A patrol robot's hood is open at the top, and this cover closes it. The hood's edge is level, 1,246 mm above the floor, with an outer radius of 160 mm; its 4 mm wall rises inward there at about 40 degrees from level. Beneath, a slip ring and cables reach 1,262 mm within 100 mm of the centre and 1,257 mm within 125 mm, and radio antennas must send up through the cover, which may rise to 1,350 mm. Hands and bags will press on it in station halls, and it should hide what lies inside. Yearly need: 60.

Radio rules out metal, and pressing hands ask for a tough plastic, so I choose polycarbonate, tinted dark to hide the slip ring and cables. At 60 a year a formed dome needs only a simple tool.

The dome carries on the hood's slope and closes at 1,300 mm, a rise of 54 mm over a 320 mm base. That clears the cables, and a domed shell stands pressure far better than a flat lid. The wall is 4 mm, like the hood's, so the edges match inside and out.

I bond it, so no screw breaks the surface. The lower edge is cut level at 1,246.2 mm, which leaves 0.2 mm for adhesive. Because a 4 mm wall at 40 degrees is cut level, the joint is about 4 / sin 40° = 6 mm wide all the way round.

CAD program (build123d, mm):

```python
"""Crown."""

from functools import cache
from build123d import *

SKIN = [(340, 160), (337, 360), (330, 530), (317, 700), (304, 820), (288, 930), (266, 1037), (250, 1095), (228, 1150), (196, 1205), (160, 1246), (88, 1285), (0, 1300)]
SKIRT = [(318, 85), (326, 92), (331, 103), (335, 122), (338, 152), (341, 195)]
WALL = 4
BOND = 0.1
CROWN = 1246
FAR = 450


@cache
def meridian(skirt=False):
    if skirt:
        return Edge.make_spline([Vector(*p) for p in SKIRT])
    return Edge.make_spline([Vector(*p) for p in SKIN], tangents=[Vector(-0.01, 1), Vector(-1, 0)])


def beside(curve, distance, count=60):
    """Points at a distance to the left of a plane curve."""
    return [curve @ (k / count) + (curve % (k / count)).rotate(Axis.Z, 90) * distance for k in range(count + 1)]


@cache
def half_section(depth, skirt):
    curve = meridian(skirt)
    points = beside(curve, depth)
    with BuildSketch() as section:
        with BuildLine():
            add(Edge.make_spline(points, [curve % 0, curve % 1], parameters=[k / len(points) for k in range(len(points))]))
            Polyline(points[-1], *([(0, points[-1].Y)] if skirt else []), (0, points[0].Y), points[0])
        make_face()
    return section.sketch


@cache
def body(depth=0.0, low=0.0, high=2 * CROWN, skirt=False, wall=None):
    """All that lies deeper than this under the skin, between two heights; or only a wall of it."""
    with BuildPart() as solid:
        with BuildSketch(Plane.XZ.rotated((0, 0, 135))):
            add(half_section(depth, skirt))
            with Locations((0, (low + high) / 2)):
                Rectangle(2 * FAR, high - low, mode=Mode.INTERSECT)
            if wall:
                add(half_section(depth + wall, skirt), mode=Mode.SUBTRACT)
        revolve(axis=Axis.Z)
    return solid.part


low = CROWN + 2 * BOND
high = SKIN[-1][1] + WALL
depth = 0.0
skirt = False

result = body(depth, low, high, skirt, WALL)
```
